- Two of these carry a plastic prosthetic forearm on its elbow shaft, one each side; 3,000 a year.
- Datum: the elbow axis; distances run down the forearm.
- The shaft has an involute spline, module 0.4, 24 teeth, 10.4 mm over the tips. It slides in with 0.04 mm of play and is kept in by a washer of 10.5 x 0.7 mm, which must lie flush.
- Across the arm, the elbow's hub ends 34.5 mm from the middle plane, and the forearm's skin lies at 38.6 mm.
- The forearm's PC-ABS covers the strap's outer face and edges from 17 mm down, leaves its inner face bare, and must hold it without loose fasteners.
- Load: 115 N on each side, 305 mm down, either way along the arm's front-to-back direction. That is 35 N m at the shaft.
- Sweat and rain; the top is in view.

Only 4.1 mm lies between hub and skin, so the strap is a flat plate, 2.5 mm thick and 15 mm wide, with its inner face at 34.8 mm. That leaves 1.3 mm of plastic over it. It is laser-cut from stainless 420, then milled, broached and hardened.

The weakest section is at the 6 mm hole 11.5 mm below the axis. The moment there is 115 × 293 = 33.7 N m, and the stress about 390 MPa. Soft 420 would be near its yield; hardened, it has ample reserve.

The strap reaches 72 mm down, to spread the moment over the plastic. Four 6 mm holes, countersunk to 8.5 mm on the inner face, fill during moulding and become rivets. The broached spline holds both straps in line on a mandrel in the mould. A 10.6 mm counterbore sinks the washer, and the outer edges are bevelled by 0.4 mm.

The part in FreeCAD (millimetres):

```python
"""Side strap. A splined mandrel holds both straps in line while the shell is moulded round them."""

import math
import FreeCAD as App
import Part
from FreeCAD import Vector

STRAP_W = 15
STRAP_T = 2.5
STRAP_L = 72
STRAP_EDGE = 0.4
STRAP_HOLE, STRAP_HOLE_DROP = 6, 11.5
STRAP_KEY_HOLE, STRAP_KEY_CSK, STRAP_KEY_DROPS = 6, 8.5, (23, 37, 51, 65)  # the shell's plastic forms a rivet in each
WASHER_T = 0.7
WASHER_SEAT_D = 10.6
PIVOT_M = 0.4
PIVOT_Z = 24
PIVOT_PLAY = 0.04
PIVOT_BORE = 8.8
PIVOT_OD = PIVOT_M * (PIVOT_Z + 2)


def polar(r, angle, about=(0, 0)):
    return Vector(about[0] + r * math.cos(math.radians(angle)), about[1] + r * math.sin(math.radians(angle)), 0)


def involute(module, teeth, shift=0, thinning=0, outside=None, root=None):
    """The outline of a 20 degree involute gear with a tooth on +x."""
    pitch, angle = module * teeth / 2, math.radians(20)
    base = pitch * math.cos(angle)
    tip, foot = outside or pitch + module * (1 + shift), root or pitch - module * (1.25 - shift)

    def unrolled(r):
        a = math.acos(min(base / r, 1))
        return math.tan(a) - a

    def half(r):
        thickness = module * (math.pi / 2 + 2 * shift * math.tan(angle)) - thinning
        return math.degrees(thickness / 2 / pitch + unrolled(pitch) - unrolled(r))

    radii, step, edges = (foot, (foot + tip) / 2, tip), 360 / teeth, []
    for middle in (k * step for k in range(teeth)):
        rise = [polar(r, middle - half(r)) for r in radii]
        fall = [polar(r, middle + half(r)) for r in radii[::-1]]
        edges += [
            Part.Arc(*rise).toShape(),
            Part.Arc(rise[-1], polar(tip, middle), fall[0]).toShape(),
            Part.Arc(*fall).toShape(),
            Part.Arc(fall[-1], polar(foot, middle + step / 2), polar(foot, middle + step - half(foot))).toShape(),
        ]
    return Part.Face(Part.Wire(edges))


def pivot_hole():
    """The broached spline that takes the elbow shaft."""
    return involute(PIVOT_M, PIVOT_Z, thinning=-PIVOT_PLAY, outside=PIVOT_OD / 2 + PIVOT_PLAY, root=PIVOT_BORE / 2)


def strap_blank():
    x, y, r = STRAP_W / 2, -STRAP_L, 3
    right, left = (x - r, y + r), (-x + r, y + r)
    plan = Part.Wire([
        Part.Arc(Vector(-x, 0, 0), Vector(0, x, 0), Vector(x, 0, 0)).toShape(),
        Part.LineSegment(Vector(x, 0, 0), Vector(x, y + r, 0)).toShape(),
        Part.Arc(Vector(x, y + r, 0), polar(r, -45, right), Vector(x - r, y, 0)).toShape(),
        Part.LineSegment(Vector(x - r, y, 0), Vector(-x + r, y, 0)).toShape(),
        Part.Arc(Vector(-x + r, y, 0), polar(r, -135, left), Vector(-x, y + r, 0)).toShape(),
        Part.LineSegment(Vector(-x, y + r, 0), Vector(-x, 0, 0)).toShape(),
    ])
    strap = Part.Face(plan).extrude(Vector(0, 0, STRAP_T))
    strap = strap.cut(Part.makeCylinder(STRAP_HOLE / 2, STRAP_T, Vector(0, -STRAP_HOLE_DROP, 0)))
    for drop in STRAP_KEY_DROPS:
        strap = strap.cut(Part.makeCylinder(STRAP_KEY_HOLE / 2, STRAP_T, Vector(0, -drop, 0)))
    return strap


strap = strap_blank()

# the outline and the upper hole, on the outside face
outside = [e for e in strap.Edges if e.CenterOfMass.z > STRAP_T - 0.001]
strap = strap.makeChamfer(
    STRAP_EDGE,
    [e for e in outside if len(e.Vertexes) == 2 or abs(e.CenterOfMass.y + STRAP_HOLE_DROP) < 0.01],
)

for drop in STRAP_KEY_DROPS:
    strap = strap.cut(Part.makeCone(STRAP_KEY_CSK / 2, STRAP_KEY_HOLE / 2, (STRAP_KEY_CSK - STRAP_KEY_HOLE) / 2, Vector(0, -drop, 0)))
strap = strap.cut(Part.makeCylinder(WASHER_SEAT_D / 2, WASHER_T, Vector(0, 0, STRAP_T - WASHER_T)))
strap = strap.cut(pivot_hole().extrude(Vector(0, 0, STRAP_T)))

result = strap
Part.show(result)
```
